Please design the frame that holds three loose trays on a robot training station. Students lift the trays out by hand, and the trays must not slide when a gripper touches them.

Datum: the frame's centre, on top of its four legs.
- Two trays, 164 x 124 mm, centred at (-83, ±64). One tray, 162 x 252, centred at (85, 0). All are 11.5 high, with corners cut 10 at 45° and rounded 4.
- Legs 15 across and 70 high at x = -157 and 154, y = -120 and 110. Each ends in an M5 stud 6.4 long.
- Two screws below the frame, at (-78, -11) and (72, -11), must stay within reach of a driver from above when the trays are out.
- The next desk begins at y = 134.

Students lean on any edge with 100 N. It is used indoors. We need 100 a year.

The trays need walls on all sides and a ledge below, so I mill the frame from one 18 mm plate of 6061-T6. At 100 a year that needs no mould.

Each pocket is 11.5 deep, which sets the trays flush, and 0.4 mm larger than its tray all round. The tray positions leave webs of 3.2 and 4.2 mm between pockets. The outer walls are 4.6 to 5.6.

Below each tray a window leaves a 17 mm ledge. It saves weight, and a hand can push the tray up through it. The ledge is 6.5 thick and tapped M5 right through, so the 6.4 mm studs stay under the trays.

With 100 N midway between legs 311 apart, the 4.6 x 18 wall alone sees 7,775 / 248 = 31 MPa, which 6061-T6 carries easily. A 10 mm hole in one ledge lets the driver through to the left screw; the right one lies under the large window.

A milled edge is sharp enough to cut a hand, and students lean on this frame and reach up through its windows. So the edges of the outline, pockets and windows have a 0.3 mm chamfer. The narrowest web keeps a flat top of 3.2 - 2 x 0.3 = 2.6 mm.

The part in FreeCAD (millimetres):

```python
"""Tray frame."""

import FreeCAD as App
import Part
from FreeCAD import Vector

MODULE_L = 342
MODULE_X = 11
FRONT_Y = -125
REAR_Y = 138
FRONT_FIXINGS, REAR_FIXINGS = [(-75, -5), (75, -5)], [(-160, 0), (160, 0)]
FRAME_W, FRAME_H, FRAME_AT, FRAME_LEDGE = 262, 18, (14, -119), 17
FRONT_LEGS = [(12.5 + x, -124 + y) for x in (-155.5, 155.5) for y in (-115, 115)]
TRAY_H = 11.5
TRAY_CORNER = 10
TRAY_PLAY = 0.4
EDGE_BREAK = 0.3  # chamfer on the edges that a hand meets
SORTING_TRAY, SORTING_TRAYS_AT, PARTS_TRAY, PARTS_TRAY_AT = (164, 124), [(-69, -55), (-69, -183)], (162, 252), (99, -119)

MODULE_SCREWS = [(MODULE_X + x, FRONT_Y + y) for x, y in FRONT_FIXINGS] + [(MODULE_X + x, REAR_Y + y) for x, y in REAR_FIXINGS]


def relative(points, origin):
    return [(x - origin[0], y - origin[1]) for x, y in points]


def round_corners(solid, radius):
    return solid.makeFillet(radius, [e for e in solid.Edges if e.BoundBox.ZLength > 1])


def rounded_block(length, width, height, radius):
    return round_corners(Part.makeBox(length, width, height, Vector(-length / 2, -width / 2, 0)), radius)


def tray_block(size, height, grow=0.0):
    x, y = size[0] / 2 + grow, size[1] / 2 + grow
    c = TRAY_CORNER + grow * (2 - 2 ** 0.5)
    corners = [(x, c - y), (x, y - c), (x - c, y), (c - x, y), (-x, y - c), (-x, c - y), (c - x, -y), (x - c, -y)]
    outline = Part.makePolygon([Vector(px, py, 0) for px, py in corners + corners[:1]])
    return round_corners(Part.Face(outline).extrude(Vector(0, 0, height)), 4 + grow)


TRAYS = [(SORTING_TRAY, at) for at in SORTING_TRAYS_AT] + [(PARTS_TRAY, PARTS_TRAY_AT)]

floor = FRAME_H - TRAY_H
frame = rounded_block(MODULE_L, FRAME_W, FRAME_H, 1)
for size, at in TRAYS:
    x, y = relative([at], FRAME_AT)[0]
    window = rounded_block(size[0] - 2 * FRAME_LEDGE, size[1] - 2 * FRAME_LEDGE, FRAME_H, 10)
    frame = frame.cut(window.translated(Vector(x, y, 0)))
    frame = frame.cut(tray_block(size, TRAY_H, TRAY_PLAY).translated(Vector(x, y, floor)))

ledges = [f for f in frame.Faces if abs(f.CenterOfMass.z - floor) < 1e-4]
window_tops = [e for ledge in ledges for w in ledge.Wires if not w.isSame(ledge.OuterWire) for e in w.Edges]
rims = [e for e in frame.Edges if min(abs(e.CenterOfMass.z), abs(e.CenterOfMass.z - FRAME_H)) < 1e-4]
frame = frame.makeChamfer(EDGE_BREAK, rims + window_tops)  # outline, pockets and windows

for x, y in relative(FRONT_LEGS, FRAME_AT):
    frame = frame.cut(Part.makeCylinder(5 / 2, floor, Vector(x, y, 0)))
for x, y in relative(MODULE_SCREWS[:1], FRAME_AT):  # lets a driver through to the module's screw
    frame = frame.cut(Part.makeCylinder(10 / 2, floor, Vector(x, y, 0)))

result = frame
Part.show(result)
```
